- One half of a space gun in a toy robot's hand; the gun has a light in its barrel.
- Datum: the barrel's axis at the gun's mouth; x toward the hand, y rearward. The two halves meet in the plane of x and y.
- Barrel: 8.4 mm across, with a spigot 7.2 mm across and 8 mm long that enters at the mouth. The lamp's leads end at y = 10.
- Hand: a pocket 8 mm thick across both halves, for a grip that narrows from 11 to 8 mm and ends 4 mm past a 3 mm pin. The pin crosses the grip at (15.3, 7.5).
- Two 0.9 mm wires come from the forearm to the grip's rear side at about x = 11.
- A child will pull at the barrel. The gun should look like bright metal.
- Yearly need: 100,000.

Splitting the gun along the barrel's axis lets wires and lamp be laid in before it closes. Each half is then a plain two-plate moulding in ABS, metallised bright.

The half socket for the barrel is 7.3 mm across and 8.1 mm deep, so the barrel's shoulder meets the mouth before the spigot bottoms. A square collar round the mouth leaves about 1.5 mm of wall there. Behind the socket a hollow 3.4 mm deep gives the leads room to be joined.

From there a channel runs through the grip and turns out at its rear side. With 1.2 mm cut in each half it is 2.4 mm square, enough for both wires side by side. The grip is 4 mm thick in this half and tapers as the pocket does. The hand's pin passes a 3.3 mm hole and backs up the cement that holds the gun in the hand. The barrel itself is held in its socket by cement alone: a pull of 90 N, as toys are tested with, puts 0.5 N/mm² on the 180 mm² round its spigot. Cement bears that on bare ABS, but a metallised film can peel, so the socket, the seam and the part of the grip inside the hand must be masked from the metallising; the rest of the grip shows and stays bright.

A grooved sight and two ribs are decoration.

The part in CadQuery (millimetres):

```python
"""Gun right.

It is drawn with X toward the hand, as in the brief, and mirrored at the end: the finished half's X points away from the hand.
"""

import math
import cadquery as cq

DRAFT, BORE_DRAFT, SKIN_DRAFT = 1.0, 0.6, 2.0
BOND = 0.05  # the gap that cement fills
PLAY = 0.1
ARM_X = 44  # the arm's seam, from the toy's middle; the gun's is at GUN_X
HAND_PIN_D = 3
GUN_X = 48
GRIP = (15.3, 7.5)
GRIP_W, GRIP_T, GRIP_WAY = (11, 8), 2 * (GUN_X - ARM_X), 9.3  # at the body and in the hand; the wires' way
GUN = [(0, -3, 3.5, 3.5), (2.5, -4.2, 4.6, 5.6), (8, -5, 5.3, 6.5), (15, -4.5, 5.2, 5.8), (20, -2.5, 4, 3.5)]
SIGHT, GUN_COLLAR = (5, 26, 7.5, 2.4), (10.6, 5, 5.1)  # from, to, height, half width; height, length, half width
SIGHT_GROOVES, GUN_RIB_X = (8, 21, 23.2), (-2.6, 2.6)
BARREL_SPIGOT = (7.2, 8)


def tan(degrees):
    return math.tan(math.radians(degrees))


def bisect(values, limit):
    """How many of the rising values are no greater than the limit."""
    return sum(value <= limit for value in values)


def running(lengths):
    """The distance from the start to each point of a path, from the lengths between its points."""
    run = [0]
    for length in lengths:
        run.append(run[-1] + length)
    return run


def block(x0, x1, y0, y1, start, end, radius=0, draft=DRAFT, edge=0):
    """A pad, rib or pocket along Z, with corners of that radius; edge rounds its far end."""
    outline = cq.Sketch().rect(x1 - x0, y1 - y0)
    if radius:
        outline = outline.vertices().fillet(radius)
    solid = (
        cq.Workplane("XY", origin=((x0 + x1) / 2, (y0 + y1) / 2, start))
        .placeSketch(outline)
        .extrude(end - start, taper=draft)
    )
    return solid.faces(">Z").edges().fillet(edge) if edge else solid


def row_at(rows, y):
    """The row at height y, on curves that pass through the given rows and never overshoot them."""
    k = min(max(bisect([r[0] for r in rows], y) - 1, 0), len(rows) - 2)
    step = rows[k + 1][0] - rows[k][0]
    t = min(max((y - rows[k][0]) / step, 0), 1)
    beyond, out = y - rows[k][0] - t * step, []
    for i in range(1, len(rows[0])):
        rates = [(rows[j + 1][i] - rows[j][i]) / (rows[j + 1][0] - rows[j][0]) for j in (max(k - 1, 0), k, min(k + 1, len(rows) - 2))]
        p, q = (2 * a * b / (a + b) if a * b > 0 else 0 for a, b in zip(rates, rates[1:]))
        out.append((1 + 2 * t) * (1 - t) ** 2 * rows[k][i] + t * t * (3 - 2 * t) * rows[k + 1][i]
                   + t * (1 - t) * step * ((1 - t) * p - t * q) + beyond * rates[1])
    return out


def section(rows, y, grow):
    """The D-shaped outline at height y of rows (height, x0, x1, depth, fullness), grown square to the skin."""
    near = [(row_at(rows, y + grow * math.sin(a)), grow * math.cos(a)) for a in map(math.radians, range(-80, 81, 5))]
    left, right, depth = ((max if grow > 0 else min)(way * r[i] + g for r, g in near) for i, way in enumerate((-1, 1, 1)))
    mid, half, power, steps = (right - left) / 2, (right + left) / 2, 2 / row_at(rows, y)[3], 14
    lean, fine = depth * tan(SKIN_DRAFT), []
    for k in range(201):
        c, rise = math.cos(k * math.pi / 200), math.sin(k * math.pi / 200) ** power if k < 200 else 0
        fine.append(cq.Vector(mid + (half - lean * rise) * math.copysign(abs(c) ** power, c), y, depth * rise))
    run = running((b - a).Length for a, b in zip(fine, fine[1:]))
    spots = [(bisect(run, s := run[-1] * k / steps) - 1, s) for k in range(1, steps)]
    points = [fine[0], *(fine[i] + (fine[i + 1] - fine[i]) * ((s - run[i]) / (run[i + 1] - run[i])) for i, s in spots), fine[-1]]
    ways = [cq.Vector(-lean, 0, way * depth).normalized() * (run[-1] / steps) for way in (1, -1)]
    return cq.Wire.assembleEdges([
        cq.Edge.makeSpline(points, tangents=ways, parameters=list(range(steps + 1)), scale=False),
        cq.Edge.makeLine(points[-1], points[0]),
    ])


def skin(rows, grow=0, low=None, high=None, step=4):
    """A smooth half body through rows, between two heights; its sections lie at even steps along its profile."""
    low, high = rows[0][0] if low is None else low, rows[-1][0] if high is None else high
    fine = [(y := low + (high - low) * k / 200, *row_at(rows, y)[1:3]) for k in range(201)]
    run = running(math.dist(a, b) for a, b in zip(fine, fine[1:]))
    count = max(round(run[-1] / step), 8)
    heights = [low, *(fine[bisect(run, run[-1] * k / count)][0] for k in range(1, count)), high]
    return cq.Workplane(obj=cq.Solid.makeLoft([section(rows, y, grow) for y in heights]))


def between(low, high):
    """All that lies between two heights of a half shell, with draft on both faces."""
    return block(-90, 90, low, high, 0, 60)


def grip():
    """The gun's grip, about the hand's pin; it tapers from the gun's body."""
    (root, end), start = (width / 2 for width in GRIP_W), 2 - GRIP[0]
    outline = (
        cq.Sketch()
        .polygon([(start, -root), (end, -end), (end, end), (start, root), (start, -root)])
        .vertices(">X")
        .fillet(3)
    )
    return cq.Workplane("XY", origin=(*GRIP, 0)).placeSketch(outline).extrude(GRIP_T / 2, taper=BORE_DRAFT)


def gun_rooms():
    """The hollows of a gun half: for the lamp's leads, in the sight, the wires' way through the grip, and the barrel's socket."""
    (_, high, height, _), (socket_d, socket_l), way_end = SIGHT, BARREL_SPIGOT, GRIP[0] - 3.2
    return [block(-3, 3.3, socket_l - 0.5, 16, 0, 3.4, 2, 5, edge=1), block(1.4 - height, -0.9, 12, high - 1.5, 0, 1, 0.5, 3),
            block(2, way_end, GRIP_WAY - 1.2, GRIP_WAY + 1.2, 0, 1.2, draft=2),
            block(way_end - 2.4, way_end, GRIP_WAY, GRIP[1] + GRIP_W[0], 0, 1.2, draft=2),
            cq.Workplane("XZ", origin=(0, -1, 0)).circle(socket_d / 2 + BOND).extrude(-(socket_l + PLAY + 1))]


def gun_sight():
    """The sight; three grooves run round it."""
    low, high, height, half = SIGHT
    sight = block(-height, 0.5, low, high, 0, half, 1.5, 3, edge=1)
    core = block(0.35 - height, 0.2, low, high, 0, half - 0.35, 1.2, 3, edge=0.7)
    wide = 0.3 + 4 * tan(3)
    for y in SIGHT_GROOVES:
        groove = (
            cq.Workplane("YZ", origin=(-10, y, 0))
            .polyline([(-0.3, 0), (0.3, 0), (wide, 4), (-wide, 4)])
            .close()
            .extrude(12)
        )
        sight = sight.cut(groove.cut(core))
    return sight


def gun_half():
    rows = tuple((*row, 2.8) for row in GUN)
    width, length, depth = GUN_COLLAR
    shell = skin(rows, step=2.5).intersect(between(1, 19))
    proud = skin(rows, 0.6, 3, 18, 3)
    for x in GUN_RIB_X:
        shell = shell.union(block(x - 0.6, x + 0.6, length + 1, 16, 2, 8, 0.4, 2).intersect(proud))
    shell = (
        shell.union(gun_sight())
        .union(block(-width / 2, width / 2, 0, length, 0, depth, 0.9, edge=0.7))
        .union(grip())
    )
    for room in gun_rooms():
        shell = shell.cut(room)
    pin_hole = cq.Workplane("XY", origin=(*GRIP, -1)).circle((HAND_PIN_D + 0.3) / 2).extrude(6)
    return shell.cut(pin_hole)


half = gun_half()

result = half.mirror("YZ")
```
